- On a mower's deck a generator stands on a raised plinth, whose rear end is open. This part covers that end, so that sticks and clippings from behind don't reach the turning shaft underneath.
- Datum: the deck's upper face, the machine's middle, and the plinth's rear edge in its normal position.
- Plinth: 286 wide outside and 22 high. It is shifted to tension a belt, up to 10 backward and 14 forward, and must not be hindered.
- Deck: flat sheet, 3 thick, free for 100 behind the datum, with holes for two M5 screws at ±88, 27 behind it. Their nuts can be reached from below.
- 40 of height is free above the deck.
- No load but knocks and vibration.
- Outdoors, 400 a year.

The cover can't be fixed to the plinth's end without moving with it, so it stands on the deck behind it. Its upright face is 12 mm behind the plinth's normal edge. With the belt fully tightened 2 mm remain; with it fully slack the gap opens to 26 mm.

An angle folded from one laser blank does the job. The upright is 286 mm wide and 22 high, like the plinth's outside, and so covers the whole opening. The foot points backward, away from the moving plinth, and is 24 mm deep overall.

The screws lie 15 mm behind the upright's front face, clear of the bend. Their 5.5 mm holes are round, because the cover needs no adjustment.

There is hardly any load, so 2 mm of S235 is enough, and the fold keeps the upright straight. It is powder coated after folding.

CAD program (CadQuery, mm):

```python
"""Plinth back. z = 0 is the deck's upper face, y points backward, and the plinth's rear edge (the datum) lies at y = 370."""

import cadquery as cq

CLEAR = {3: 3.4, 4: 4.5, 5: 5.5, 6: 6.6, 8: 9, 10: 11, 12: 13, 16: 17}  # clearance holes
PLINTH_H = 22
PLINTH_HALF = 143
BACK_T, BACK_Y, BACK_W, BACK_SCREWS = 2, 382, 24, [(88, 397), (-88, 397)]

back = (
    cq.Workplane("YZ")
    .moveTo(BACK_Y, 0)
    .lineTo(BACK_Y + BACK_W, 0)
    .lineTo(BACK_Y + BACK_W, BACK_T)
    .lineTo(BACK_Y + BACK_T, BACK_T)
    .lineTo(BACK_Y + BACK_T, PLINTH_H)
    .lineTo(BACK_Y, PLINTH_H)
    .close()
    .extrude(PLINTH_HALF, both=True)
)
back = back.edges(cq.selectors.NearestToPointSelector((0, BACK_Y + BACK_T, BACK_T))).fillet(BACK_T)
back = back.edges(cq.selectors.NearestToPointSelector((0, BACK_Y, 0))).fillet(2 * BACK_T)

screws = cq.Workplane("XY").pushPoints(BACK_SCREWS).circle(CLEAR[5] / 2).extrude(BACK_T)

result = back.cut(screws)
```
